Each arm of a camera head's fork has an open bay for its tilt gear and wires, and one cover design must close both, 120 a year. The arm's flat face lies 35.5 mm from the axis of a 100 mm round barrel whose shape the cover continues; from the tilt axis the face runs 41 mm forward and 87 mm back, 69 mm wide, with M3 threads at 25 mm forward, 25 and 75 mm back, each 21.5 mm to either side. A cord seal in the face encloses a circle of 22.5 mm radius round the tilt axis and a strip 32 mm wide back to 81 mm, and inside it a shaft end stands 9.5 mm above the face on the axis, a gear bracket 7.1 mm above it out to 21 mm to one side and, with its motor plate, 8.5 mm above it behind the axis within 14 mm of the middle line, and a 13 mm motor 9 mm above it further back. The bay holds gas at up to 1 bar, about 400 N on the cover, and the outside scrapes along sewer walls.

To pass a pipe without snagging, the cover is a slice of the 100 mm barrel: 127.8 mm long, 69 mm wide and 14.5 mm high in the middle. It is milled from 6061 and anodised. Sheet would be too thin to sink screw heads into.

The hollow follows the contents in two depths. Round the tilt axis it is 7.5 mm deep out to a radius of 21.5 mm, because the round outside falls away there. A 30 mm wide channel goes 10 mm deep and clears the shaft end by 0.5 mm. Both leave at least 1.9 mm of roof.

The seal's groove is in the arm, so the cover's rim stays a plain flat face. Six M3 screws share the 400 N at under 70 N each, and their heads lie in counterbores below the barrel's surface. The back end stops 0.2 mm short of the barrel, so the cover drops in freely.

The part in build123d (millimetres):

```python
"""Arm cover. Its origin is where the tilt axis crosses the barrel's; x runs back, and z out through the cover."""

from build123d import *

CLEARANCE = {1.6: 1.8, 2: 2.4, 2.5: 2.9, 3: 3.4, 4: 4.5, 5: 5.5, 6: 6.6}
COUNTERBORE = {3: 6, 4: 8, 5: 9.5}
SIDES = LEFT, RIGHT = -1, 1
BARREL_D = 100
ARM_Z = 35.5
ARM_HALF = 34.5
ARM_TIP = -41
ARM_ROOT = 87
ARM_GAP = 0.2
ARM_SCREWS, ARM_SCREW_Y, ARM_SCREW_Z = (-25, 25, 75), 21.5, 40
DOME_R, DOME_Z, CHANNEL_HALF, CHANNEL_END, CHANNEL_Z, DOME_BLEND = 21.5, 43, 15, 80, 45.5, 25  # hollow of an arm cover
TO_X = Rot(0, 90, 0)
ARM_COVER_SCREWS = [Pos(u, s * ARM_SCREW_Y, ARM_SCREW_Z) for u in ARM_SCREWS for s in SIDES]


def outline(*corners):
    """A closed sketch through corners (a, b), or (a, b, chamfer)."""
    points = []
    for before, here, after in zip(corners[-1:] + corners[:-1], corners, corners[1:] + corners[:1]):
        spot = Vector(*here[:2])
        if len(here) > 2:
            points += [spot + (Vector(*other[:2]) - spot).normalized() * here[2] for other in (before, after)]
        else:
            points.append(spot)
    with BuildSketch() as sketch:
        Polygon(*points, align=None)
    face = sketch.sketch.face()
    return face if face.normal_at().Z > 0 else -face


def section(*corners):
    """The half section of a round piece about Z, through corners (diameter, z) or (diameter, z, chamfer)."""
    return Plane.XZ * outline(*((d / 2, *rest) for d, *rest in corners))


def ring(bore, outside, z0, z1, edge=0):
    edge = (edge,) if edge else ()
    return section((bore, z0, *edge * bool(bore)), (outside, z0, *edge), (outside, z1, *edge), (bore, z1, *edge * bool(bore)))


def cut_round(places, *corners):
    tool = Solid.revolve(section((0, corners[0][1]), *corners, *([(0, corners[-1][1])] if corners[-1][0] else [])), 360, Axis.Z)
    add([place * tool for place in places], mode=Mode.SUBTRACT)


def counterbored(places, m, grip, above):
    cut_round(places, (COUNTERBORE[m], above), (COUNTERBORE[m], 0), (CLEARANCE[m], 0), (CLEARANCE[m], -grip))


def block(x0, x1, y0, y1, z0, z1, mode=Mode.ADD):
    with Locations(((x0 + x1) / 2, (y0 + y1) / 2, (z0 + z1) / 2)):
        Box(abs(x1 - x0), abs(y1 - y0), abs(z1 - z0), mode=mode)


def rounded(x0, x1, y0, y1, radius, grow=0):
    with BuildSketch() as sketch:
        with Locations(((x0 + x1) / 2, (y0 + y1) / 2)):
            RectangleRounded(x1 - x0 + 2 * grow, y1 - y0 + 2 * grow, radius + grow)
    return sketch.sketch.face()


def pocket(face, place, depth):
    """Cuts a sketch's shape from the place on, against its z: here from the hollow's ceiling down through the open underside."""
    extrude(place * face, depth, dir=-Plane(place).z_dir, mode=Mode.SUBTRACT)


def arm_room(grow=0):
    with BuildSketch() as sketch:
        Circle(DOME_R + grow)
        add(rounded(-10, CHANNEL_END, -CHANNEL_HALF, CHANNEL_HALF, 6.5, grow) & Pos(50, 0) * Face.make_rect(100, 100))
        fillet([v for v in sketch.vertices() if 5 < v.X < 20 and abs(v.Y) > 1], DOME_BLEND - grow)
    return sketch.sketch.face()


def arm_channel():
    return rounded(-11, CHANNEL_END, -CHANNEL_HALF, CHANNEL_HALF, 6.5)


with BuildPart() as cover:
    revolve(TO_X * ring(0, BARREL_D, ARM_TIP, ARM_ROOT - ARM_GAP), Axis.X)
    block(ARM_TIP, ARM_ROOT, -ARM_HALF, ARM_HALF, ARM_Z, BARREL_D, Mode.INTERSECT)
    pocket(arm_room(), Pos(0, 0, DOME_Z), DOME_Z)
    pocket(arm_channel(), Pos(0, 0, CHANNEL_Z), CHANNEL_Z)
    counterbored(ARM_COVER_SCREWS, 3, ARM_SCREW_Z - ARM_Z, BARREL_D / 2 - ARM_SCREW_Z)

result = cover.part
```
